A robot's forearm carries a bending wrist at its front and the wrist's two motors inside. Distances count forward from its rear face, on the centre line.

- Rear: a spindle with a 78 mm pilot, 4 mm long, eight M5 screws and a 6 mm pin, all on a 92 mm circle.
- Wrist: 90 mm wide, on a level axis at 494 mm, swinging ±130°. It needs 70 mm free behind the axis at the axis's own height, and 95 mm at 42 mm above and below it. Its supports are 65 mm (right) and 35 mm (left), on outer faces 112 mm apart.
- Drive: a 62 × 60 × 42 mm gearbox centred at 275.4 mm, with a 40 mm square motor at each end, reaching 141 mm back and 129 mm forward. A 35 mm cartridge enters from each side. The drive must come out whole for repair.
- Belts: one on each outer face runs from the cartridge to the wrist axis, 218.6 mm further on. Each has a cover on four M4 screws and an idler on one M4 screw.
- Leads enter through the rear. A clip holds them on an M5 pillar, 119 mm from the rear face, which is unscrewed before the drive comes out.
- A gauge's 4 mm pins set the zeros of roll and bend: one enters the left of the rear flange, one the top of the left wrist support.
- The elbow can apply 610 N m.
- IP54; 400 a year.

This is a long hollow shape with bosses, seats and a fork, and it hangs far out on the arm, so it must be light. At 400 a year I sand-cast it in A356 round one core and mill it from four sides.

Getting the drive out shapes it most. The drive is 270 mm long. A hatch over all of it would run into the fork's floor, so the hatch is 276 mm long at its mouth and set back: the drive slides back 31 mm and lifts out with about 3 mm to spare at each end. The hatch widens from 46 to 66 mm where the gearbox passes.

The tube's walls are about 7 to 9 mm. At the hatch the section is an open trough, and 610 N m gives roughly 25 MPa there by a hand estimate.

The fork is 93 mm wide inside, so the wrist has 1.5 mm on each side. Its floor lies 73 mm behind the wrist axis and slopes away above and below. The cheeks are flat outside, so all four cartridge and wrist seats are bored from milled faces.

CAD program (build123d, mm):

```python
"""Forearm. x points forward, y to the left and z up; the rear face lies at x = 156, so a distance from it is x - 156."""

import math
from collections import namedtuple
from functools import cache
from build123d import *

FOREARM = 650
X, Y, Z = Vector(1, 0, 0), Vector(0, 1, 0), Vector(0, 0, 1)
DRAFT = 1.5  # degrees, on all castings
SLOPE = math.tan(math.radians(DRAFT))
END_MILL, FACE_MILL = 15.875, 63  # they set the corners of pockets and flats
PITCH = {3: 0.5, 4: 0.7, 5: 0.8, 6: 1, 8: 1.25, 10: 1.5, 12: 1.75, 16: 2}
FOUR = (45, 135, 225, 315)
SIX = range(30, 390, 60)
EIGHT = range(0, 360, 45)
DOWEL_D, DOWEL_L = 6, 16  # one clocks the spindle on the rear face
Clip = namedtuple("Clip", "d width band liner reach screw arc")  # reach: from the bundle to the screw; arc: how far the rubber goes round
LEAD_CLIP = Clip(10, 12, 0.8, 1.5, 13, 5, 285)


def seat(way, spot=(0, 0, 0), turn=0):
    """The place at spot whose z points along way."""
    return Location(Plane(origin=spot, x_dir=Y if abs(way.X) > 0.9 else X, z_dir=way)) * Rot(0, 0, turn)


def ring(way, centre, circle, angles):
    """Points of a bolt circle."""
    return [(seat(way, centre, angle) * Pos(circle / 2, 0, 0)).position for angle in angles]


def moved(spots, by):
    return [Vector(spot) + by for spot in spots]


def rounded(plane, points):
    """A closed sketch through points; a third number rounds that corner."""
    with BuildSketch() as outline:
        with BuildLine():
            Polyline(*[point[:2] for point in points], close=True)
        make_face()
        for u, v, radius in (point for point in points if len(point) == 3):
            fillet(outline.vertices().sort_by_distance((u, v, 0))[0], radius)
    return plane * outline.face()


def spun(points, way=Z, centre=(0, 0, 0)):
    """A body of revolution about way, from (radius, height) points as for rounded()."""
    with BuildPart() as body:
        revolve(rounded(Plane.XZ, points), axis=Axis.Z)
    return body.part.moved(seat(way, centre))


def drafted(face, way, *lengths):
    """A face on the parting, drawn out with draft; each length is (distance along way, radius of the end's edge)."""
    with BuildPart() as body:
        for distance, _ in lengths:
            extrude(face, amount=abs(distance), dir=way * math.copysign(1, distance), taper=DRAFT)
        for distance, radius in lengths:
            if radius:
                fillet(body.faces().sort_by(Axis((0, 0, 0), way * distance))[-1].edges(), radius)
    return body.part


def roofed(way, pull, low, high, reach=200):
    """All between low and high along way on the parting, with draft both ways along the pull."""
    lean = reach * SLOPE
    outline = [(high, 0), (high - lean, reach), (low + lean, reach), (low, 0), (low + lean, -reach), (high - lean, -reach)]
    with BuildPart() as slab:
        extrude(rounded(Plane(origin=(0, 0, 0), x_dir=way, z_dir=way.cross(pull)), outline), amount=800, both=True)
    return slab.part


def oblong(plane, u0, u1, v0, v1, radius):
    return rounded(plane, [(u0, v0, radius), (u1, v0, radius), (u1, v1, radius), (u0, v1, radius)])


Cut = namedtuple("Cut", "kind way spots d depth above cored lead size", defaults=(0, 0, 0, None))


def flat(way, centre, width, height, above, cutter=FACE_MILL):
    """A milled flat, pocket or window with its floor at centre."""
    return Cut("flat", way, [Vector(centre)], cutter, 0, above, size=(width, height))


def recess(way, spots, d, depth, above=0, cored=0, island=None):
    """A milled counterbore or spot face; with an island, a ring."""
    return Cut("recess", way, [Vector(s) for s in spots], d, depth, above, cored, size=island)


def bored(way, spot, d, depth, cored=0, lead=0.5):
    """An H7 seat with its lead-in; without depth, only the lead-in of a seat that is bored from the other side."""
    return Cut("bore", way, [Vector(spot)], d, depth or 2 * lead, 0, cored, lead, size=depth)


def reamed(way, spots, d, depth):
    return Cut("ream", way, [Vector(s) for s in spots], d, depth)


def tapped(way, spots, d, depth, pitch=None):
    return Cut("tap", way, [Vector(s) for s in spots], d, depth, size=pitch or PITCH[d])


def dowel_hole(way, spots, length=DOWEL_L, d=DOWEL_D):
    return reamed(way, spots, d, length / 2)


def zero_hole(way, spot):
    """One of a pair across an axis: the two pins of the mastering gauge enter both when the axis stands at zero."""
    return reamed(way, [spot], 4, 7)


def tap_drill(cut):
    """Diameter and depth of the hole under a thread."""
    return math.ceil(round(cut.d - cut.size, 2) * 10) / 10, cut.depth + 2.5 * cut.size


def machine(cuts):
    """Cuts these features into the part that is being built."""
    for cut in cuts:
        r = cut.d / 2
        if cut.kind == "flat":
            w, h = cut.size
            extrude(oblong(Plane(seat(cut.way, cut.spots[0])), -w / 2, w / 2, -h / 2, h / 2, r), amount=cut.above, dir=cut.way, mode=Mode.SUBTRACT)
            continue
        top = cut.above or (0.5 if cut.kind in ("drill", "tap", "ream") else 0)
        mouth = [(r + cut.lead, 0), (r, -cut.lead)] if cut.lead else [(r, top)]
        floor = [(r, -cut.depth), (0, -cut.depth)]
        if cut.kind == "tap":
            core, deep = tap_drill(cut)
            floor = [(r, -cut.depth), (core / 2, -cut.depth), (core / 2, -deep), (0, -deep)]
        island = cut.size / 2 if cut.kind == "recess" and cut.size else 0
        hole = spun([(island, top), *mouth, *floor[:-1], (island, floor[-1][1])])
        with Locations(*[seat(cut.way, spot) for spot in cut.spots]):
            add(hole, mode=Mode.SUBTRACT)


def tangent(point, centre, radius, side):
    """Where a line from point touches a circle."""
    dx, dz = point[0] - centre[0], point[1] - centre[1]
    angle = math.atan2(dz, dx) + side * math.acos(radius / math.hypot(dx, dz))
    return centre[0] + radius * math.cos(angle), centre[1] + radius * math.sin(angle)


def waisted(low, high, front, back):
    """Two round ends (u, v, radius) joined by flanks through rounded corners."""
    ends = [tangent(front[0], low, low[2], -1), tangent(front[-1], high, high[2], 1), tangent(back[0], high, high[2], -1), tangent(back[-1], low, low[2], 1)]
    beyond = (Vector(*high[:2]) - Vector(*low[:2])).normalized()
    with BuildSketch() as outline:
        with BuildLine():
            Polyline(ends[0], *[p[:2] for p in front], ends[1])
            ThreePointArc(ends[1], Vector(*high[:2]) + beyond * high[2], ends[2])
            Polyline(ends[2], *[p[:2] for p in back], ends[3])
            ThreePointArc(ends[3], Vector(*low[:2]) - beyond * low[2], ends[0])
        make_face()
        for u, v, radius in (*front, *back):
            fillet(outline.vertices().sort_by_distance((u, v, 0))[0], radius)
    return outline.face()


NOSE_ANGLES = [22.5 + a for a in EIGHT]
ROOT_X, ROOT_D, ROOT_PILOT, ROOT_CIRCLE = 156, 106, 78, 92
BELT_PITCH, BELT_TEETH, PULLEY_TEETH = 3, 170, 24
BELT_CENTRES = BELT_PITCH * (BELT_TEETH - PULLEY_TEETH) / 2 - 0.4  # an idler takes up the rest
IDLER_AT, IDLER_THROW = Vector(550, 20.5, 0), 4.5  # on each cheek; the eccentric stands in the middle of its range
GEARBOX_X = FOREARM - BELT_CENTRES
GEARBOX_H = 42
CHEEK_IN, CHEEK_OUT, CHEEK_R = 46.5, 56, 52
CARTRIDGE_D, CARTRIDGE_CIRCLE, TRUNNION_D, TRUNNION_CIRCLE = 35, 44, 65, 75
SERVICE_Z = 46
TUBE_ROWS = [(170, 46, 46, 2), (210, 45, 45, 2), (330, 44, 44, 2), (380, 46, 44, 2.3), (440, 52, 44, 3.4), (500, 53, 45, 4), (560, 53, 47, 4.5), (620, 53, 47, 4.5)]  # x, half width, half height, fullness
ROOM_ROWS = [(146, 37, 37, 2), (210, 37, 37, 2), (330, 37, 37, 2), (380, 39, 37, 2.3), (440, 44, 37, 3.4), (500, 45, 38, 4), (540, 45, 39, 4.3), (580, 45, 39, 4.5)]
THROAT = [(578, 0), (568, 22), (550, 42), (544, 60)]  # x, z: the fork's floor clears the wrist at full bend
COVER_SPOTS = [(x, 0, side * z) for x, z in ((588, 33), (492, 23)) for side in (-1, 1)]
GEARBOX_HOLES = [(x, y, 0) for x in (-20, 20) for y in (-24, 24)]
HATCH = [(255, 24), (340, 24), (362, 34), (533, 34)]  # x, half width: the wrist's two motors slide back with their gearbox and lift out through it
HATCH_LAND = 10
POST_AT = Vector(275, 0, -30)
SERVICE_SPOTS = [(x, side * (half + 4), SERVICE_Z) for row, half in (((264, 324), HATCH[0][1]), (range(378, 523, 48), HATCH[-1][1])) for x in row for side in (-1, 1)]
ROOT_SPOTS, ROOT_PIN = ring(-X, (ROOT_X, 0, 0), ROOT_CIRCLE, NOSE_ANGLES), ring(X, (ROOT_X, 0, 0), ROOT_CIRCLE, [90])
CHEEKS = [seat(way, way * CHEEK_OUT) for way in (-Y, Y)]
IDLER_SPOTS = [(cheek * Pos(IDLER_AT - IDLER_THROW * X)).position for cheek in CHEEKS]
CARTRIDGES = [(-Y, GEARBOX_X), (Y, GEARBOX_X), (Y, FOREARM)]
FOREARM_CUTS = [
    *[flat(way, Vector(548, 0, 0) + way * CHEEK_OUT, 460, 126, 5) for way in (-Y, Y)],
    *[bored(way, Vector(x, 0, 0) + way * CHEEK_OUT, CARTRIDGE_D, 18) for way, x in CARTRIDGES],
    *[tapped(way, ring(way, Vector(x, 0, 0) + way * CHEEK_OUT, CARTRIDGE_CIRCLE, FOUR), 3, 7) for way, x in CARTRIDGES[:2]],
    tapped(Y, ring(Y, (FOREARM, CHEEK_OUT, 0), CARTRIDGE_CIRCLE, FOUR), 3, 11),
    bored(-Y, (FOREARM, -CHEEK_OUT, 0), TRUNNION_D, 11),
    tapped(-Y, ring(-Y, (FOREARM, -CHEEK_OUT, 0), TRUNNION_CIRCLE, SIX), 4, 11),
    *[tapped(way, moved(COVER_SPOTS, way * CHEEK_OUT), 4, 17) for way in (-Y, Y)],
    *[tapped(way, [spot], 4, 17) for way, spot in zip((-Y, Y), IDLER_SPOTS)],
    flat(Z, (400, 0, SERVICE_Z), 316, 94, 4, END_MILL),
    flat(Z, (GEARBOX_X, 0, -GEARBOX_H / 2), 74, 64, 4, END_MILL),  # the gearbox's seat
    tapped(Z, moved(GEARBOX_HOLES, Vector(GEARBOX_X, 0, -GEARBOX_H / 2)), 4, 9),
    tapped(Z, SERVICE_SPOTS, 4, 9),
    recess(Z, [POST_AT], 22, 0, above=3),
    tapped(Z, [POST_AT], LEAD_CLIP.screw, 9.5),
    zero_hole(Z, (FOREARM, (CHEEK_IN + CHEEK_OUT + 1) / 2, CHEEK_R)),
    zero_hole(Y, (ROOT_X + 9, ROOT_D / 2, 0)),
    recess(-X, [(ROOT_X, 0, 0)], ROOT_D + 4, 0, above=5, cored=70),
    bored(-X, (ROOT_X, 0, 0), ROOT_PILOT, 6, cored=70),
    tapped(-X, ROOT_SPOTS, 5, 12),
    dowel_hole(-X, ROOT_PIN),
]


def section(x, half_y, half_z, fullness):
    """A section across the forearm, from round (2) to nearly square; both halves lean in from the parting for draft."""
    halves = []
    for side in (1, -1):
        points = []
        for k in range(13):
            c, s = math.cos(k * math.pi / 12), math.sin(k * math.pi / 12)
            reach = (abs(c) ** fullness + abs(s) ** fullness) ** (-1 / fullness)
            points.append(Vector(x, (half_y - SLOPE * half_z * reach * s) * reach * c, side * half_z * reach * s))
        halves.append(Edge.make_spline(points, [Vector(0, -SLOPE, way * side) for way in (1, -1)], parameters=list(range(13))))
    return Face(Wire(halves))


def lofted(rows, count=16):
    """A smooth body through rows, by sections at even steps."""
    sections = []
    for k in range(count):
        x = rows[0][0] + (rows[-1][0] - rows[0][0]) * k / (count - 1)
        a, b = next(pair for pair in zip(rows, rows[1:]) if pair[1][0] >= x - 1e-6)
        sections.append(section(*[u + (v - u) * (x - a[0]) / (b[0] - a[0]) for u, v in zip(a, b)]))
    return Solid.make_loft([face.outer_wire() for face in sections])


def cheek_outline(inset):
    """The land on each side of the forearm that the belt cover sits on."""
    flank = [(x, z - inset, radius) for x, z, radius in ((480, 33, 60), (540, 49, 60))]
    return waisted((GEARBOX_X, 0, 33 - inset), (FOREARM, 0, CHEEK_R - inset), [(x, -z, r) for x, z, r in flank], flank[::-1])


def hatch_outline(z, out):
    """The opening over the wrist motors, grown by so much."""
    half = [(x + shift * out, y + out, radius) for (x, y), shift, radius in zip(HATCH, (-1, -0.2, -0.2, 1), (8 + out, 20, 20, 8 + out))]
    return rounded(Plane.XY.offset(z), [(x, -y, radius) for x, y, radius in half] + half[::-1])


def throat(back):
    """All in front of the fork's floor, moved back by so much."""
    floor = [(x - back, z) for x, z in THROAT]
    with BuildPart() as gap:
        extrude(rounded(Plane.XZ, [(720, -60), (720, 60), floor[3], (*floor[2], 20), (*floor[1], 20), (*floor[0], 12), (floor[1][0], -floor[1][1], 20), (floor[2][0], -floor[2][1], 20), (floor[3][0], -60)]), amount=70, both=True)
    return gap.part


@cache
def forearm_skin():
    high = 70
    with BuildPart() as gap:
        add(throat(0))
        wide = CHEEK_IN + high * SLOPE
        extrude(rounded(Plane.YZ, [(CHEEK_IN, 0), (wide, high), (-wide, high), (-CHEEK_IN, 0), (-wide, -high), (wide, -high)]), amount=800, both=True, mode=Mode.INTERSECT)
    with BuildPart() as cheeks:
        extrude(Plane.XZ * cheek_outline(0), amount=70, both=True)
        add(roofed(Y, Z, -CHEEK_OUT - 3.5, CHEEK_OUT + 3.5), mode=Mode.INTERSECT)
    with BuildPart() as skin:
        add(spun([(0, ROOT_X - 5), (ROOT_D / 2, ROOT_X - 5), (ROOT_D / 2, ROOT_X + 19, 5), (42, ROOT_X + 40), (0, ROOT_X + 40)], X))
        add(roofed(X, Z, ROOT_X - 3.5, FOREARM), mode=Mode.INTERSECT)
        add(lofted(TUBE_ROWS))
        add(cheeks.part)
        add(drafted(hatch_outline(0, HATCH_LAND), Z, (SERVICE_Z + 2, 0)))  # land of the service cover
        add(gap.part, mode=Mode.SUBTRACT)
    return skin.part


def service_window(top):
    """The cored hatch, run up to top."""
    return drafted(hatch_outline(8, 0), Z, (top - 8, 0))


@cache
def forearm_room():
    """The cored tube and motor room, with a pad for the gearbox and a boss for the pillar."""
    with BuildPart() as room:
        add(lofted(ROOM_ROWS))
        add(throat(6), mode=Mode.SUBTRACT)
        add(drafted(oblong(Plane.XY.offset(-50), GEARBOX_X - 27, GEARBOX_X + 27, -30, 30, 8), Z, (52 - GEARBOX_H / 2, 0)), mode=Mode.SUBTRACT)
        add(spun([(0, -10), (10, -10), (9, 2), (0, 2)], Z, POST_AT), mode=Mode.SUBTRACT)
        add(service_window(SERVICE_Z + 3))
    return room.part


with BuildPart() as forearm:
    add(forearm_skin())
    add(forearm_room(), mode=Mode.SUBTRACT)
    machine(FOREARM_CUTS)

result = forearm.part
```
